A 4 inch floating-ball valve is loaded through one end of its body. This part closes that end and carries one of the ball's seats.

Measure from the ball's centre along the pipe. The body has a 121 mm pilot bore from 37 to 84.5 mm, a shoulder at 87 mm, and an M130 x 2 thread to the gasket face at 102 mm. The pipe gasket laps the joint, so the outer face must be flush and unbroken. The seat is 109.8 mm across and stands on a flat at 50 mm. Keep a 76 mm way clear, opening to a 102 mm pipe. An FKM O-ring, 115 x 3.5 mm, seals the pilot.

At the 29 bar test, pressure can push the part outwards with 33 kN. It meets solvents and mildly acid water at -15 to 70 °C, and must unscrew for service. We need 800 a year.

The plug has to place a seat accurately, seal, and hold 33 kN.

- **Thread and shoulder.** The M130 x 2 thread has 13.2 mm of full length: 33,000 / (π × 127.5 × 13.2 / 2) = 12.5 MPa. The plug bottoms on the shoulder at 87 mm, so the seat's floor at 50 mm doesn't depend on tightening.
- **Seat pocket.** It is 110 mm wide and 8 mm deep, with a 5.4 mm wall round it.
- **Seal groove.** It lies beyond the pocket's floor, because its 2.8 mm depth would halve that wall. It leaves 2.9 mm for the 3.5 mm cord, a squeeze of 17%.
- **Spanner lugs.** Holes in the outer face would lie under the gasket. Two lugs stand in the flared bore instead, 78 mm apart and 16 mm below the face, clear of the 76 mm way.

Cast 316 resists the liquids. Investment casting brings flare and lugs to size; the rest is turned.

The part in CadQuery (millimetres):

```python
"""End plug."""

import cadquery as cq

RIGHT = 102
END_R = 51
PORT_R = 38
PILOT_R = 60.5
THREAD_R = 65
THREAD_X = 87
SEAT_R = 55
SEAT_BACK = 50
STEP_X = 42
SEAL_ROOM = 2.9
GROOVE_W = 4.8
BODY_SEAL_X = 62
LUG_R, LUG_W, LUG_X, LUG_TURN = 39, 20, 86, 12  # two lugs in the plug's bore take a slotted bar spanner
LUG_CORNER = 1


def turned(points):
    """Round piece about Z from the (radius, height) points of its half section."""
    return cq.Workplane("XZ").polyline(points).close().revolve(360, (0, 0, 0), (0, 1, 0))


def groove(floor, top, start, width):
    return [(floor, start), (top, start), (top, start + width), (floor, start + width)]


def is_seam(edge):
    """True for the curved edges at which a lug meets the flared bore."""
    if edge.geomType() == "LINE" or not SEAT_BACK + 7 < edge.Center().z < LUG_X + 0.1:
        return False
    # the lug's own rounded corners also end in arcs on its top face
    return edge.geomType() != "CIRCLE" or edge.radius() > 2 * LUG_CORNER


PLUG_R = PILOT_R - 0.1
PLUG_OUTSIDE = [(PLUG_R - 1, STEP_X), (PLUG_R, STEP_X + 3), (PLUG_R, THREAD_X), (THREAD_R - 1.3, THREAD_X), (THREAD_R, THREAD_X + 1.3), (THREAD_R, RIGHT - 0.5), (THREAD_R - 0.5, RIGHT)]
PLUG_POCKET = [(SEAT_R + 0.5, STEP_X), (SEAT_R, STEP_X + 0.5), (SEAT_R, SEAT_BACK), (PORT_R, SEAT_BACK)]
PLUG_FLARE = [(PORT_R, SEAT_BACK + 6), (END_R, RIGHT - 1), (END_R + 1, RIGHT)]
PLUG_GROOVE = groove(PILOT_R - SEAL_ROOM, PILOT_R, BODY_SEAL_X - GROOVE_W / 2, GROOVE_W)


def with_lugs(sleeve):
    lug = (
        cq.Workplane("XY", origin=(LUG_R, 0, SEAT_BACK + 4))
        .box(14, LUG_W, LUG_X - SEAT_BACK - 4, centered=(False, True, False))
        .edges("|Z")
        .fillet(LUG_CORNER)
        .rotate((0, 0, 0), (0, 0, 1), LUG_TURN)
    )
    plug = sleeve.union(lug).union(lug.rotate((0, 0, 0), (0, 0, 1), 180))
    return plug.edges().filter(is_seam).fillet(1)


sleeve = with_lugs(turned(PLUG_OUTSIDE + (PLUG_POCKET + PLUG_FLARE)[::-1]))
result = sleeve.cut(turned(PLUG_GROOVE))
```
